Battery units are stacked, and a return current of 100 A rises through each one. Design the conductor that takes it from the contact below to the contact above. Heights are from the unit's underside.

- Below, a 7 mm pin must enter a sprung socket whose mouth is at 20 mm, by 12 mm. It gets there through a 7.5 mm entry in that socket's housing, which reaches up to 31 mm.
- Above, the next unit sits 133 mm higher and brings the same pin, which must also enter by 12 mm. A 4 mm long cap leads it.
- The lower housing has a bore of at least 11.6 mm and ends at 54.5 mm. The upper one has a sleeve of 11.8 mm bore, closed at 153.6 mm except for a 7.5 mm entry.
- The upper housing shifts 1.5 mm each way, and the conductor must follow.
- The two housings alone hold it against push and pull.
- The pin's end takes an insulating cap with a spigot 3.6 mm across and 5.5 mm long.
- Voltage up to 634 V, air up to 45 °C.
- 22,000 a year.

Every joint in a 100 A path adds heat, so pin and socket are one piece, 145 mm long. CuCr1Zr conducts well and, unlike plain copper, keeps its spring when warm.

The body is 11 mm across: 100 A/95 mm² = 1.1 A/mm². The 7 mm pin carries 100/38.5 = 2.6 A/mm² over its short length.

The upper end is bored to 6.9 mm, slit into four fingers 22 mm long and closed to 6.7 mm, so each finger springs 0.15 mm on the pin. Behind a 3 mm land the bore is undercut to 8.2 mm, which keeps the contact at the fingers' tips.

A 15 mm collar rests on the lower housing and takes downward forces. The closed sleeve above takes upward ones. The body has at least 0.3 mm of play all round in the lower bore, so the rod can lean.

Turned from 15 mm bar, the body would lose 1 − 11²/15² = 46% of its metal. I have the rod headed from 11 mm wire, then bored, silvered, and coated with epoxy between the housings.

The part in build123d (millimetres):

```python
"""Return rod. Pin and socket in one, without a joint. It stands on its collar in the plug housing, and leans as the socket housing floats."""

import math
from build123d import *

PITCH = 133
T = 1.5
BAR_T = 3
INSULATOR_H = 40
SUPPORT_RAIL_H = 12.5
SUPPORT_Z = T + SUPPORT_RAIL_H
LIVE_Z = SUPPORT_Z + T + INSULATOR_H  # 1 above the lower housing's end
SHROUD_H = 33
SOCKET_MOUTH = 20
CONTACT_D = 11
PLUG_ROOF = SHROUD_H + 1
PIN_D = 7
PIN_TIP = 8
PIN_PROUD = 1
ROD_COLLAR_D = 15
STEM_TOP = LIVE_Z - PIN_PROUD
CAP_HOLE = 3.5
CAP_SPIGOT_L = 6
SOCKET_BORE = PIN_D - 0.1
SOCKET_DEPTH = 24
SOCKET_LEAD = 0.6
SLIT_W = 0.8
SLIT_L = 22
SOCKET_LAND, UNDERCUT_D, UNDERCUT_END = 3, 8.2, SLIT_L + 1


def oblong(w, h, r=0, u=0, v=0):
    """A rectangle about its middle, with corners of radius r."""
    with BuildSketch(mode=Mode.PRIVATE) as sketch:
        with Locations((u, v)):
            if 2 * r >= min(w, h):
                SlotOverall(max(w, h), min(w, h), rotation=0 if w > h else 90)
            elif r:
                RectangleRounded(w, h, r)
            else:
                Rectangle(w, h)
    return sketch.face()


def disc(d, u=0, v=0):
    with BuildSketch(mode=Mode.PRIVATE) as sketch:
        with Locations((u, v)):
            Circle(d / 2)
    return sketch.face()


def outline(*points):
    with BuildSketch(mode=Mode.PRIVATE) as sketch:
        Polygon(*points, align=None)
    return sketch.face()


def across(axis, at):
    """The sketch plane square to an axis: (y, z) across X, (x, z) across Y, (x, y) across Z."""
    return {"X": Plane.YZ.offset(at), "Y": Plane.XZ.offset(-at), "Z": Plane.XY.offset(at)}[axis]


def pad(axis, a, b, *sketches, mode=Mode.ADD):
    """Extrudes sketches along an axis from a to b."""
    plane = across(axis, min(a, b))
    extrude([plane * s for s in sketches], abs(b - a), dir=getattr(Axis, axis).direction, mode=mode)


def cut(axis, a, b, *sketches):
    pad(axis, a, b, *sketches, mode=Mode.SUBTRACT)


def turned(*profile, at=((0, 0),), plane=Plane.XY, mode=Mode.ADD):
    """Revolves a (diameter, height) profile about the plane's normal, at each place."""
    section = outline(*[(d / 2, z) for d, z in profile])
    for u, v in at:
        place = plane.location * Pos(u, v)
        revolve(place * (Plane.XZ * section), Axis(place.position, plane.z_dir), mode=mode)


def drilled(d, mouth, floor):
    """A blind hole on the axis, which ends in the drill's point."""
    turned((0, mouth), (d, mouth), (d, floor), (0, floor + math.copysign(0.3 * d, floor - mouth)), mode=Mode.SUBTRACT)


def fingers(mouth):
    """Four fingers spring 0.15 and press a land at their tips on the pin, each with 16 N; behind it they are undercut. The housing's sleeve backs them before they yield.
    They are closed to 6.7 after slitting, and drawn as reamed"""
    turned((0, mouth), (SOCKET_BORE + 2 * SOCKET_LEAD, mouth), (SOCKET_BORE, mouth - SOCKET_LEAD), (0, mouth - SOCKET_LEAD), mode=Mode.SUBTRACT)
    drilled(SOCKET_BORE, mouth, mouth - SOCKET_DEPTH)
    cut("Z", mouth - UNDERCUT_END, mouth - SOCKET_LAND, disc(UNDERCUT_D))
    cut("Z", mouth - SLIT_L, mouth, oblong(SLIT_W, 2 * CONTACT_D), oblong(2 * CONTACT_D, SLIT_W))


def rod_profile(pin=PIN_D, stock=0):
    seat, mouth = STEM_TOP, PITCH + SOCKET_MOUTH + stock
    return [(0, PIN_TIP), (pin, PIN_TIP), (pin, PLUG_ROOF), (CONTACT_D, PLUG_ROOF), (CONTACT_D, seat), (ROD_COLLAR_D, seat), (ROD_COLLAR_D, seat + BAR_T),
            (CONTACT_D, seat + BAR_T), (CONTACT_D, mouth), (0, mouth)]


with BuildPart() as rod:
    turned(*rod_profile())
    drilled(CAP_HOLE, PIN_TIP, PIN_TIP + CAP_SPIGOT_L)
    fingers(PITCH + SOCKET_MOUTH)

result = rod.part
```
